Mounted on a gripper's adapter plate, this part carries a solenoid valve and connects its air at 6 bar. Datum is the M10 screw that comes up through the plate and stands 13 mm above it; a 6 mm H7 hole in the plate is at (0, 24). The valve, 15 × 46 mm, is centred at (19, 10). Its underside has O-ring ports at y = 1, 10 and 19, the middle one supply and the others exhaust, and its M3 screws reach 6 mm down at (23, −8) and (15, 28). Supply comes by an M5 elbow that needs 15 mm of free length, and each exhaust takes an M5 silencer. The plate ends at x = −13 and a housing wall stands at x = 53. We build 30 a year.

Three air passages, two thread sizes for fixing and a flat sealing face make this a small drilled block. I mill it from aluminium, 38 × 60 mm.

Under the valve it is 18 mm high. That leaves room for M3 threads 8 mm deep above passages that run 7 mm over the plate. Each port drops through a 3 mm hole into its own cross passage: the supply leaves towards the housing, where 23 mm is free for the elbow, and the exhausts leave at the two ends. Every passage is a straight drilling from its M5 mouth, so none needs a plug.

At the outer edge the block steps down to 13 mm, just the length of M10 thread that the screw can use. The dowel hole is reamed 0.02 mm under size, so the dowel stays in the base when it is lifted off the plate.

The model, in CadQuery:

```python
"""Valve base. Sub-base of the tilt valve: supply from the side, an exhaust to each end

Origin on top of the adapter plate, in the gripper's middle: the M10 screw, the datum, is at (-131, 0).
"""

import cadquery as cq

LEAD_IN = 0.5                                   # chamfer of reamed bores
THREAD_LEAD = 0.3                               # chamfer of tapped mouths
PITCH = {3: 0.5, 4: 0.7, 5: 0.8, 8: 1.25, 10: 1.5}
CORE = {3: 2.5, 4: 3.3, 5: 4.2, 8: 6.8, 10: 8.5}
DOWEL_D = 6
DOWEL_L = 16
DOWEL_PRESS = 0.02                              # undersize reamer where a dowel stays
PLATE_W = 180
WING_X = 131
WING_DOWEL_Y = 24
VALVE_BASE_X, VALVE_BASE_Y, VALVE_BASE_H, VALVE_FOOT_X, VALVE_FOOT_H = (-139, -101), (-20, 40), 18, -123, 13
VALVE_AT = (-112, 10)
VALVE_PORT_PITCH = 9
VALVE_SCREWS = [(4, -18), (-4, 18)]
VALVE_GALLERY_Z, GALLERY_D, SMALL_THREAD, M3_THREAD = 7, 3, 5.5, 8
WING_SCREWS = [(-WING_X, 0), (WING_X, 0)]
WING_DOWELS = [(-WING_X, WING_DOWEL_Y), (WING_X, WING_DOWEL_Y)]
VALVE_PORTS = [(VALVE_AT[0], VALVE_AT[1] + k * VALVE_PORT_PITCH) for k in (-1, 0, 1)]
VALVE_FIXINGS = [(VALVE_AT[0] + x, VALVE_AT[1] + y) for x, y in VALVE_SCREWS]
UP = (0, 0, 1)
DOWN = (0, 0, -1)
RIGHT = (1, 0, 0)
NEAR = (0, -1, 0)
FAR = (0, 1, 0)


def facing(point, way):
    """A workplane at point whose z looks along way."""
    return cq.Workplane(cq.Plane(origin=point, xDir=FAR if way[0] else RIGHT, normal=way))


def level(points, z, way=UP):
    return [facing((x, y, z), way) for x, y in points]


def core_depth(d, depth):
    return depth + 2 * PITCH[d]


def pilot(d):
    """The drill before a reamer."""
    return round(d - 0.2, 1)


def tapped(body, places, d, depth):
    """Chamfered tapped holes, with the core drilled two pitches further."""
    for place in places:
        body = body.copyWorkplane(place).cskHole(d, d + 2 * THREAD_LEAD, 90, depth)
        body = body.copyWorkplane(place).hole(CORE[d], core_depth(d, depth))
    return body


def reamed(body, places, d, depth, under=0):
    """Chamfered H7 bores; a blind one is drilled further by under."""
    for place in places:
        body = body.copyWorkplane(place).cskHole(d, d + 2 * LEAD_IN, 90, depth)
        if under:
            body = body.copyWorkplane(place).hole(pilot(d), depth + under)
    return body


def drilled(body, places, d, depth):
    for place in places:
        body = body.copyWorkplane(place).hole(d, depth)
    return body


def base_block(x, y, height):
    return (
        cq.Workplane(origin=(x[0], y[0], 0))
        .box(x[1] - x[0], y[1] - y[0], height, centered=False)
        .edges("|Z")
        .fillet(1)
    )


def valve_galleries():
    """Mouth, the way it looks and length of the two exhausts and the supply."""
    (x, y), (y0, y1), side = VALVE_AT, VALVE_BASE_Y, VALVE_BASE_X[1]
    return [((x, y0, VALVE_GALLERY_Z), NEAR, y - VALVE_PORT_PITCH - y0 + 2),
            ((x, y1, VALVE_GALLERY_Z), FAR, y1 - y - VALVE_PORT_PITCH + 2),
            ((side, y, VALVE_GALLERY_Z), RIGHT, side - x + 2)]


base = base_block(VALVE_BASE_X, VALVE_BASE_Y, VALVE_BASE_H)
base = base.cut(
    cq.Workplane(origin=(VALVE_FOOT_X - WING_X, 0, VALVE_FOOT_H))
    .box(WING_X, PLATE_W, VALVE_BASE_H, centered=(False, True, False))
)
base = tapped(base, level(WING_SCREWS[:1], 0, DOWN), 10, VALVE_FOOT_H)
base = reamed(base, level(WING_DOWELS[:1], 0, DOWN), DOWEL_D - DOWEL_PRESS, DOWEL_L / 2, 1)
base = tapped(base, level(VALVE_FIXINGS, VALVE_BASE_H), 3, M3_THREAD)
base = drilled(base, level(VALVE_PORTS, VALVE_BASE_H), GALLERY_D, VALVE_BASE_H - VALVE_GALLERY_Z + GALLERY_D / 2)
for mouth, way, length in valve_galleries():
    base = tapped(base, [facing(mouth, way)], 5, SMALL_THREAD)
    base = drilled(base, [facing(mouth, way)], GALLERY_D, length)

result = base
```
